- Locks a removable pump cassette under a fixed bar; freed with one finger.
- Datum: the latch's pivot, a 3.96 mm pin in the cassette; x right, y up.
- Bar: 6 mm square, faces at x = -0.5 and 5.5, y = -20 and -26. Hold it from below, at its left edge.
- The cassette pulls up with about 23 N (estimate) for months. This pull must not open the latch.
- A 4 mm spring pushes right at y = -7.5, with 3.6 N.
- Swing: 5° at most. With the cassette off, the latch must stop against a foot of the cassette at x = 1, between y = -19.8 and -10.5.
- A 3 mm tube crosses at y = -15, at mid-thickness. Its 8 mm collar lies outside, from x = 5.
- Depth from the back: 9.8 mm in all, 6.5 mm behind the cassette's leg, 4.2 mm at the pin. The pin's head takes 1 mm of it.
- 960 a year.

The pull must not turn the latch, so the barb hangs straight under the pin. It reaches 1.4 mm under the bar, from x = -0.5 to 0.9. At 26 mm from the pin, 3.1° frees it, within the 5° allowed. A sloped toe lets it snap past the bar.

A trigger stands out to the right above the collar. A heel 0.4 mm from the cassette's foot stops the latch when the bar is gone. A small nose holds the spring.

The stem steps back behind the tube, to 5.1 x 3.0 mm. Pull and offset together give about 15 MPa there. It is weakest just under the trigger, at y = -10, where it is only about 2 x 6.1 mm and the spring bends it too: about 17 MPa in all, which acetal carries, though creep under long load has to be tested.

At 960 a year it is moulded, with 0.5° of draft. The eye is moulded on a core pin and then reamed to 4 mm, since play here opens the pump's gap.

The model, in CadQuery:

```python
"""Latch. x and y count from the axis of the pump's rotor, so the pivot is at (36, 21); z = 0 is the latch's back, 0.2 in front of the cassette's."""

import math
import cadquery as cq

CASSETTE_T = 9.8
CATCH_AT = (38.5, -2)
CATCH_W = 6
TUBE_D, TUBE_Z = 3, 6
CASSETTE_SEAT = 41
CASSETTE_DRAFT = 0.5
SHUT_DRAFT, SHUT_LAND = 3, 0.2  # where a room opens to the side, the mould's halves shut at this angle, so far outside the piece
PIVOT_BORE = 4
PIVOT_HEAD = (6, 1)
CAM_SKIN = 3.3
ROOM_H = CASSETTE_T - CAM_SKIN
LATCH_PIN = (36, 21)
LATCH_BOSS_R = 3.8
LATCH_PLAY = 0.2
LATCH_SOCKET = 5.6
SOCKET_R = 4.5
EYE_ROOM_H = CASSETTE_T - LATCH_SOCKET
SOCKET_LOW = LATCH_PIN[1] - SOCKET_R
STEM_W, STEM_TOP, BARB, BARB_H, FOOT_W, HEEL_GAP = 4, 10.5, 1.4, 3.7, 4, 0.4
STEM_X, CATCH_TOP, CATCH_LOW = CATCH_AT[0] - CATCH_W / 2, CATCH_AT[1] + CATCH_W / 2, CATCH_AT[1] - CATCH_W / 2
TRIGGER_X, TRIGGER_T, TRIGGER_LOW, TRIGGER_HIGH = 43.5, 2, 11.5, 16
LATCH_SPRING, LATCH_SPRING_Y, LATCH_NOSE = dict(wire=0.4, outer=4, active_coils=4, free_length=7, fitted_length=4), 13.5, (2.5, 2)
LATCH_SEAT_X = 33.5
LATCH_SPRING_Z = ROOM_H - LATCH_PLAY - LATCH_SPRING["outer"] / 2


def open_room(center, size, deep):
    """A rectangular room of this size at its floor, which opens to the side; it widens toward the back, z = 0."""
    wider = 2 * deep * math.tan(math.radians(SHUT_DRAFT))
    return cq.Workplane().moveTo(*center).rect(size[0] + wider, size[1] + wider).extrude(deep, taper=SHUT_DRAFT)


def latch_blank():
    """The outer form alone, where it lies in the cassette's plane; widest at its back, z = 0."""
    (x, y), r, left, tip, toe = LATCH_PIN, LATCH_BOSS_R, STEM_X - STEM_W, STEM_X + BARB, CATCH_LOW - BARB_H
    high, aside = CASSETTE_T - 2 * LATCH_PLAY, TUBE_D / 2 + 0.7
    heel, heel_low, heel_top = CASSETTE_SEAT - FOOT_W - HEEL_GAP, CATCH_TOP + HEEL_GAP, TUBE_Z + aside + 0.7
    corners = (STEM_X, TRIGGER_LOW), (TRIGGER_X, TRIGGER_LOW), (left, toe), (left, STEM_TOP), (LATCH_SEAT_X, STEM_TOP)

    def drafted(*points):
        return cq.Workplane().polyline(points).close().extrude(high, taper=CASSETTE_DRAFT)

    # the stem and the trigger
    outline = cq.Wire.makePolygon(
        [cq.Vector(*p) for p in (
            (LATCH_SEAT_X, y + 1), (LATCH_SEAT_X, STEM_TOP), (left, STEM_TOP), (left, toe),
            (left + STEM_W / 2, toe), (STEM_X, CATCH_LOW - 0.7), (STEM_X, TRIGGER_LOW),
            (TRIGGER_X, TRIGGER_LOW), (TRIGGER_X, TRIGGER_HIGH + 1),
            (x + r - (TRIGGER_X - x - r) / (y - TRIGGER_HIGH - 1), y + 1),
        )],
        close=True,
    )
    rounded = [min(outline.Vertices(), key=lambda v: math.hypot(v.X - p[0], v.Y - p[1])) for p in corners]
    blank = cq.Workplane().add(outline.fillet2D(0.8, rounded)).toPending().extrude(high, taper=CASSETTE_DRAFT)

    # the barb and the heel
    barb = drafted((left + 1, toe), (tip - 2.5, toe), (tip, CATCH_LOW - 0.7), (tip, CATCH_LOW), (left + 1, CATCH_LOW))
    foot = drafted((STEM_X - 1, heel_low), (heel, heel_low), (heel, heel_top), (STEM_X - 1, heel_top + heel - STEM_X + 1))

    # the boss round the pin, with a straight flank down to the spring's seat
    run, drop = LATCH_SEAT_X - (x - r), y - (SOCKET_LOW + 1)
    flank = drafted((x - r - 2 * run, y + 2 * drop), (x - r + 2 * run, y - 2 * drop),
                    (x + 2 * r, y - 2 * drop), (x + 2 * r, y + 2 * drop))
    boss = (
        cq.Workplane().moveTo(x, y).circle(r).extrude(high, taper=CASSETTE_DRAFT)
        .union(cq.Workplane().moveTo(x - r / 2, y - 2.5).rect(r, 3).extrude(high))
        .intersect(flank)
    )
    blank = blank.union(barb).union(foot).union(boss)

    # the slot in the trigger
    blank = blank.cut(
        cq.Workplane()
        .moveTo((LATCH_SEAT_X + TRIGGER_X) / 2, (TRIGGER_LOW + TRIGGER_HIGH) / 2)
        .slot2D(4, 1.5)
        .extrude(high, taper=-CASSETTE_DRAFT)
    )
    # it passes behind the cassette's leg, and lower still behind the pin's socket and the tube
    for room, low, right in ((ROOM_H, TUBE_Z, TRIGGER_X - TRIGGER_T), (EYE_ROOM_H, TRIGGER_HIGH, TRIGGER_X + 1)):
        blank = blank.cut(
            cq.Workplane("XY", origin=(0, 0, room - 2 * LATCH_PLAY))
            .polyline([(left - 1, low), (right, low), (right, y + r + 1), (left - 1, y + r + 1)])
            .close()
            .extrude(high, taper=-CASSETTE_DRAFT)
        )
    blank = blank.cut(
        cq.Workplane("XY", origin=(0, 0, (CASSETTE_T - TUBE_D) / 2 - 2 * LATCH_PLAY))
        .moveTo(STEM_X, TUBE_Z)
        .rect(3 * STEM_W, 2 * aside)
        .extrude(high, taper=-CASSETTE_DRAFT)
    )
    # the nose for its spring
    nose = (
        cq.Workplane()
        .moveTo(LATCH_SEAT_X + 1 - (LATCH_NOSE[0] + 1) / 2, LATCH_SPRING_Y)
        .rect(LATCH_NOSE[0] + 1, LATCH_NOSE[1])
        .extrude(LATCH_SPRING_Z - LATCH_PLAY + LATCH_NOSE[1] / 2, taper=CASSETTE_DRAFT)
    )
    return blank.union(nose)


def make_latch():
    """Its pin stands straight over its barb, so that the cassette's pull cannot open it, and the tube passes it freely.
    A finger on its trigger, above the collar, frees the cassette; its heel then rests on the cassette's foot"""
    # what is sunk into its back: room for the pin's head, and for the spring under its nose
    head_room = (
        cq.Workplane().moveTo(*LATCH_PIN).rect(6 * LATCH_BOSS_R, 2 * SOCKET_R).extrude(PIVOT_HEAD[1], taper=5)
    )
    under_nose = open_room(
        (LATCH_SEAT_X - LATCH_NOSE[0] / 2, LATCH_SPRING_Y),
        [size + 2 * SHUT_LAND for size in LATCH_NOSE],
        LATCH_SPRING_Z - LATCH_PLAY - LATCH_NOSE[1] / 2,
    )
    bore = cq.Workplane().moveTo(*LATCH_PIN).circle(PIVOT_BORE / 2).extrude(ROOM_H)
    return latch_blank().cut(head_room).cut(under_nose).cut(bore)


result = make_latch()
```
